- One post for two places in an ocean float's energy module.
- First place: four posts hold a deck 272 mm above a bulkhead. The bulkhead has M5 threads 13.5 mm deep. The deck is 4 mm thick with 5.5 mm holes, and M5 studs 12 mm long come down through it from the next posts.
- Second place: two posts in line, each spanning 272 mm, hang on a vessel's axis inside an oil hose of 48 mm bore. An M5x12 screw holds the upper one through a 4 mm floor; the lower one carries an end plug with an M5 thread at least 12 mm deep.
- Swelling wax squeezes the hose onto the posts, yet oil must still run along them.
- Load: about 4 kg on four posts; under 0.5 kg hanging.
- Dry nitrogen or air in one place, oil in the other.
- 288 a year.

Both places ask for the same span and the same thread, so one piece serves them. The load is small, 4 kg × 9.81 / 4 = 10 N a post, so low mass and easy tightening decide.

Hexagon bar of 6061-T6, 8 mm across flats, needs no milling for a spanner. Each post is turned at its ends only. In the hose the hexagon is no better than a round bar: its flats have no hollows, so rubber drawn tight would lie on them all round. But the hose's bore is π × 48 = 151 mm round and the post only 6 × 4.62 = 28 mm. The slack rubber folds together beside the post, and where its two walls part to pass round the post, a way for the oil stays open.

One end has an M5 stud 12 mm long, with a relief behind the thread so that the shoulder seats squarely. The other has an M5 thread 13.5 mm deep, so a full stud goes in without bottoming. Through a 4 mm deck, 8 mm of that stud still engages. Posts therefore stack end to end without loose studs or nuts. The body is 272 mm between shoulders.

The model, in CadQuery:

```python
"""Module pillar."""

import math
import cadquery as cq

PILLAR_AF, PILLAR_STUD = 8, 12
MODULE_PILLAR = 272
COARSE = {3: 0.5, 4: 0.7, 5: 0.8, 6: 1, 8: 1.25}


def half_section(*corners):
    """A sketch to revolve about Z. Corners are (diameter, z)."""
    return cq.Workplane("XZ").polyline([(across / 2, z) for across, z in corners]).close()


def tapped(d, depth, z):
    """A tapped hole down from z; a twist drill leaves its 118 degree point."""
    pitch = COARSE[d]
    core = d - pitch
    drilled = depth + 3 * pitch
    return half_section(
        (0, z),
        (d, z),
        (d, z - depth),
        (core, z - depth),
        (core, z - drilled),
        (0, z - drilled - 0.3 * core),
    ).revolve(360, (0, 0, 0), (0, 1, 0))


def stud(thread, z, length, way):
    """Corners of a male thread from its shoulder at z: relief, thread and chamfer."""
    d, pitch = thread
    root = d - 1.5 * pitch
    return [(across, z + way * s) for across, s in ((root, 0), (root, 2 * pitch), (d, 2 * pitch), (d, length - 0.75 * pitch), (root, length))]


PILLAR_THREAD = (5, COARSE[5])


def make_pillar(length):
    pillar = cq.Workplane("XY").polygon(6, PILLAR_AF / math.cos(math.radians(30))).extrude(length)
    male = half_section((0, 0), *stud(PILLAR_THREAD, 0, PILLAR_STUD, -1), (0, -PILLAR_STUD)).revolve(360, (0, 0, 0), (0, 1, 0))
    return pillar.union(male).cut(tapped(5, PILLAR_STUD + 1.5, length))


result = make_pillar(MODULE_PILLAR)
```
